A robot's tool turns a full turn each way, while the hose clamp round it and the polisher's air inlet must stay still; this part holds both to the last wrist housing against 1 N m of drag. Distances run from the tool axis and the tool face. The clamp has a flat ear, 6.5 mm beside the plane through axis and hose holder, with an M5 bolt 52.5 out and 18 behind the face; the holder's flat side lies 62.5 out. The housing's round neck, 77 across its rubber ring, points 65° away from the holder on the ear's side. Its axis lies 99.6 behind the face, and the rubber spans 42 to 51 out. The inlet has a slot 2.4 wide, 6.3 to 8.7 beside the plane through axis and holder on the ear's side, 30 to 40 in front of the face and 44 to 55 out. A turning socket cap sweeps 47 out, about 31 to 41 behind the face. Yearly number: 4,000.

Ear and neck lie in planes 65° apart, and a sheet with two folds joins them. Laser-cut DC01, 2 mm thick, needs no press tool of its own; powder coating protects it, and takes about 0.07 mm of each gap given below.

**Web.** It lies flat on the ear under the M5 bolt. Its long edge stands 0.2 mm from the holder's side, so it can't pivot on the one bolt. Beside the socket cap it is cut back to 48.5 mm, which leaves over 1.5 mm.

**Finger.** It is 10 mm wide and enters the inlet's slot by 9 mm, with 0.2 mm of play on each face, so it stops the inlet turning without clamping it. A drag of 1 N m puts 20 N on it, which bends the web beside the clamp at about 75 MPa.

**Fork.** Folds of 65° and 90° bring it square to the neck, 46 to 48 mm from the tool axis, on the rubber. It reaches 4 mm past the neck's middle. Its mouth is then 76.2 mm wide, and squeezes the 77 mm ring by 0.4 mm a side as it clips on. A reach of 9 mm would narrow the mouth to 74.5 mm, which is too tight: the ring is only 1.5 mm of rubber on a 74 mm metal collar, and the stiff steel would crush it by about 1.3 mm a side and cut it.

The model, in FreeCAD:

```python
"""Stay. Its fork clips round the rubber ring on the neck of wrist 3, and its finger floats in the lug of the inlet swivel.
The origin lies on the tool axis, 18 behind the tool face; x points to the hose holder, and z forward, out of the face."""

import math
import FreeCAD as App
import Part
from FreeCAD import Vector

TOOL_OFFSET = 99.6
SQUEEZE = 0.2  # of springs and rubber against what they press
CLEAR = {2: 2.4, 3: 3.4, 4: 4.5, 5: 5.5, 6: 6.6, 8: 8.5}
SMALL_R = 38.5
TOOL_R = 37.5
CUP_L = 38
SPIGOT_END = CUP_L + 2
HOLDER_SIDE = 40
HOLDER_W = 24
HOLDER_RISE = 45
STEM_T = 10
STRAP_T = 1.5
TOOL_STRAP_Z, TOOL_STRAP_ANGLE = 18, 65  # behind the tool face; and so far from the neck of wrist 3 that the holder passes under wrist 1
STAY_T = 2
STAY_BEND = 2
STAY_W = 17.5
STAY_FINGER_W = 10
STAY_PLAY = 0.2
STAY_RISER = 8
FORK_BRIDGE, FORK_W, FORK_WRAP, SOCKET_SWEEP = 18, 9, 4, 48.5  # more wrap would narrow the fork's mouth, and cut the rubber
LONG_BOLT = 15
EAR_FACE, STAY_FOLD = STEM_T / 2 + STRAP_T, TOOL_R + HOLDER_RISE - HOLDER_SIDE / 2
STAY_EDGE, FORK_Z = STAY_FOLD - STAY_W, TOOL_STRAP_Z - TOOL_OFFSET
FOLD_FROM, FOLD_TO = FORK_Z - FORK_WRAP, FORK_Z + SMALL_R + FORK_BRIDGE
Z_AXIS = Vector(0, 0, 1)
WEB_END, BEND_CENTRE = App.Placement(Vector(STAY_FOLD, -EAR_FACE, 0), App.Rotation()), Vector(0, -STAY_T - STAY_BEND, 0)
RISER = WEB_END * App.Placement(Vector(0, 0, 0), App.Rotation(Z_AXIS, -TOOL_STRAP_ANGLE), BEND_CENTRE)
RISER_END = RISER * App.Placement(Vector(STAY_RISER, 0, 0), App.Rotation())
FORK = RISER_END * App.Placement(Vector(0, 0, 0), App.Rotation(Z_AXIS, -90), BEND_CENTRE)
FORK_X, FORK_R = FORK.inverse().Base.x, SMALL_R - SQUEEZE


def stay_web():
    """From the fold round the finger and back, as (radius, z, corner radius). Its outer edge bears on the holder; its inner edge passes over the tool socket."""
    tip, finger, outer, half = TOOL_STRAP_Z + SPIGOT_END - 1, STAY_EDGE + STAY_FINGER_W, STAY_FOLD - STAY_PLAY, HOLDER_W / 2
    relief = [(STAY_FOLD - STAY_T, FOLD_TO, 1), (STAY_FOLD - STAY_T, FOLD_TO + 4, 1), (outer, -half - 1, 1)]
    return [*relief, (outer, half, 3), (finger, 3 * half, 3), (finger, tip, 3), (STAY_EDGE, tip, 3), (STAY_EDGE, -half / 2, 2),
            (SOCKET_SWEEP, 1 - half, 2), (SOCKET_SWEEP, FOLD_TO - FORK_BRIDGE, 3), (finger, FORK_Z + FORK_WRAP, 3), (finger, FOLD_FROM, 2)]


def stay_fork():
    """The fork's outline before the neck's round is cut from it, as (distance from the fold, z, corner radius)."""
    far = FORK_X + SMALL_R + FORK_W
    return [(far, FOLD_FROM, 3), (far, FORK_Z + SMALL_R / 2, 20), (FORK_X + SMALL_R / 2, FOLD_TO, 20)]


def rounded_outline(corners):
    """A face in the XZ plane, from corners (x, z) or (x, z, corner radius)."""
    points = [Vector(corner[0], 0, corner[1]) for corner in corners]
    edges = []
    last = points[0]  # the first corner is sharp
    for i, corner in enumerate(corners[1:], 1):
        point = points[i]
        if len(corner) < 3:
            edges.append(Part.LineSegment(last, point).toShape())
            last = point
            continue
        r = corner[2]
        back = (points[i - 1] - point).normalize()
        ahead = (points[(i + 1) % len(points)] - point).normalize()
        half = back.getAngle(ahead) / 2
        start, end = point + back * (r / math.tan(half)), point + ahead * (r / math.tan(half))
        middle = point + (back + ahead).normalize() * (r / math.sin(half) - r)
        edges.append(Part.LineSegment(last, start).toShape())
        edges.append(Part.Arc(start, middle, end).toShape())
        last = end
    edges.append(Part.LineSegment(last, points[0]).toShape())
    return Part.Face(Part.Wire(edges))


height = FOLD_TO - FOLD_FROM
through = Vector(0, -STAY_T, 0)

web = rounded_outline([(STAY_FOLD, FOLD_TO), *stay_web(), (STAY_FOLD, FOLD_FROM)])
web = web.translated(Vector(0, -EAR_FACE, 0)).extrude(through)
web = web.cut(Part.makeCylinder(CLEAR[5] / 2, STAY_T, Vector(TOOL_R + LONG_BOLT, -EAR_FACE, 0), Vector(0, -1, 0)))

bends = []
for start, angle in ((WEB_END, TOOL_STRAP_ANGLE), (RISER_END, 90)):
    section = Part.Face(Part.makePolygon([
        Vector(0, -STAY_T, FOLD_FROM), Vector(0, 0, FOLD_FROM), Vector(0, 0, FOLD_TO),
        Vector(0, -STAY_T, FOLD_TO), Vector(0, -STAY_T, FOLD_FROM)]))
    bend = section.revolve(BEND_CENTRE, Vector(0, 0, -1), angle)
    bends.append(bend.transformed(start.toMatrix()))

riser = Part.makeBox(STAY_RISER, STAY_T, height, Vector(0, -STAY_T, FOLD_FROM)).transformed(RISER.toMatrix())

fork = rounded_outline([(0, FOLD_FROM), *stay_fork(), (0, FOLD_TO)]).extrude(through)
fork = fork.cut(Part.makeCylinder(FORK_R, STAY_T, Vector(FORK_X, 0, FORK_Z), Vector(0, -1, 0)))
fork = fork.transformed(FORK.toMatrix())

result = web.multiFuse([*bends, riser, fork]).removeSplitter()
Part.show(result)
```
